The deck of a 40 t trailer needs a long beam along each edge: two per trailer, ten a year.

Measure back from the rear face of the neck's cross plate, where the beam is welded on. It ends at 2,975 mm under a thin end cap. The 15 mm deck plate lies on top. Two 50 mm axle plates butt against its inner side, their near faces 228.5 mm ahead of and behind the wheel axle at 2,470 mm. A tail beam and three small cross plates also meet that side.

Your share of the deck's bending is 45 kN m. Below, a wheel rocker tilts until its corner is 201 mm under the deck plate and just beneath the beam's inner edge. The beam may be 120 mm wide.

The trailer stays indoors, but nobody will ever paint the inside of a closed frame.

The rocker leaves 201 mm under the deck plate, so 200 mm is the deepest stock size that fits. I take cold-formed hollow section 200 x 100 x 10 in S355, standing upright. Its section modulus is about 244,000 mm³ in the tables, which reckon with 25 mm corners, so 45 kN m gives 184 MPa, just over half of the yield of 355, and the deck plate welded on top lowers that further.

A closed section suits the edge better than an open beam. It resists the twist when a tool stands off the middle, gives a flat side to weld axle plates and cross plates to, and keeps most damp out once both ends are shut.

The work is one saw cut at each end, 2,975 mm apart. A single 6 mm vent in the underside, 100 mm from the tail end, lets hot air out while the last seam is welded.

The model, in CadQuery:

```python
"""Edge tube. It runs forward along x from its tail end at x = 0, with its middle on y = z = 0.
NECK_BACK and DECK_TAIL are measured from the tug's coupling ball."""

import cadquery as cq

NECK_BACK = -1490
DECK_TAIL = -4470
CAP_T = 5
TUBE_W, TUBE_H, TUBE_WALL, TUBE_R, TUBE_VENT, TUBE_VENT_AT = 100, 200, 10, 20, 6, 100  # EN 10219 hollow section
TUBE_END = DECK_TAIL + CAP_T
EDGE_L = NECK_BACK - TUBE_END
length = EDGE_L

bore = (
    cq.Workplane("YZ")
    .rect(TUBE_W - 2 * TUBE_WALL, TUBE_H - 2 * TUBE_WALL)
    .extrude(length)
    .edges("|X")
    .fillet(TUBE_R - TUBE_WALL)
)
vent = (
    cq.Workplane("XY", origin=(TUBE_VENT_AT, 0, -TUBE_H / 2))
    .circle(TUBE_VENT / 2)
    .extrude(1.5 * TUBE_WALL, both=True)
)
bar = (
    cq.Workplane("YZ")
    .rect(TUBE_W, TUBE_H)
    .extrude(length)
    .edges("|X")
    .fillet(TUBE_R)
    .cut(bore)
    .cut(vent)
)

result = bar
```
